A brake has to sit behind a bearing block, but the shaft's lock nut is in the way. This part carries the brake clear of it. Distances from the block's rear face:
- block: recess 76 across and 2 deep round the shaft; three M5 threads on a 90 circle, 15 deep
- lock nut: 58 across, ends at 10.6; it is set with a hook spanner before the brake goes on
- a grease shield 65 across reaches from inside the recess to 0.3
- brake: flange 100 across and 5 thick, three screws on the same 90 circle, seat at 12, concentric with the shaft

The brake holds 16 N m. Room round the shaft is 106 across. Inside a closed housing, dry. 60 a year.

The nut must be open to the spanner while the bearings are set, so the brake's seat can't be part of the block. A loose ring goes on afterwards.

It is turned from aluminium bar, 100 across like the brake's flange and 12 thick, which leaves 1.4 between nut and brake. A spigot 75.95 across and 1.8 long centres it in the block's recess, and being shorter than the recess is deep it lets the ring seat on its flat face. The bore is 67: that clears the grease shield by 1 all round, and the nut by 4.5.

Three 5.5 holes let the brake's own screws run through into the block, so the ring needs no fasteners of its own. At 16 N m each screw's place sees 16 / 0.045 / 3 = 119 N, which the clamped faces hold by friction.

The spigot centres the ring, but nothing on the ring centres the brake: its 5.4 holes let it sit 0.2 off the shaft's axis. So it is centred by hand. With the hub clamped on the shaft, the brake powered and its three screws still loose, the magnet is shifted until its rim is flush all round with the armature's, both 80 across; then the screws are tightened.

The part in OpenSCAD (millimetres):

```openscad
// Roll brake ring. Goes on over the lock nut once that is set, and carries the brake.
//
// The brake's seat is z = 0, and z points away from the block, whose rear face lies at z = -12.

$fn = 192;

CLEAR_OF_5 = 5.5;
BRAKE_ROLL_D = 100;
BRAKE_ROLL_PCD = 90;
LEAD_IN = 0.5;
ROLL_X = [-98, 52];
ROLL_BRAKE_X = -110;
ROLL_PILOT = [76, 2];

ROLL_RING_L = ROLL_X[0] - ROLL_BRAKE_X;
ROLL_RING_BORE = 67;
eps = 0.01;

// Half of the turned ring as (radius, z), with its square outside corners chamfered.
module half_section() {
    bore = ROLL_RING_BORE / 2;
    pilot = (ROLL_PILOT[0] - 0.05) / 2;
    rim = BRAKE_ROLL_D / 2;
    start = -ROLL_RING_L - ROLL_PILOT[1] + 0.2;
    c = LEAD_IN;

    polygon([
        [bore + c, start],
        [pilot - c, start],
        [pilot, start + c],
        [pilot, -ROLL_RING_L],
        [rim - c, -ROLL_RING_L],
        [rim, -ROLL_RING_L + c],
        [rim, -c],
        [rim - c, 0],
        [bore + c, 0],
        [bore, -c],
        [bore, start + c]
    ]);
}

module brake_screws(start = 90) {
    for (k = [0:2])
        rotate([0, 0, start + 120 * k])
            translate([BRAKE_ROLL_PCD / 2, 0, 0])
                children();
}

difference() {
    rotate_extrude()
        half_section();

    brake_screws()
        translate([0, 0, -ROLL_RING_L - eps])
            cylinder(d = CLEAR_OF_5, h = ROLL_RING_L + 2 * eps);
}
```
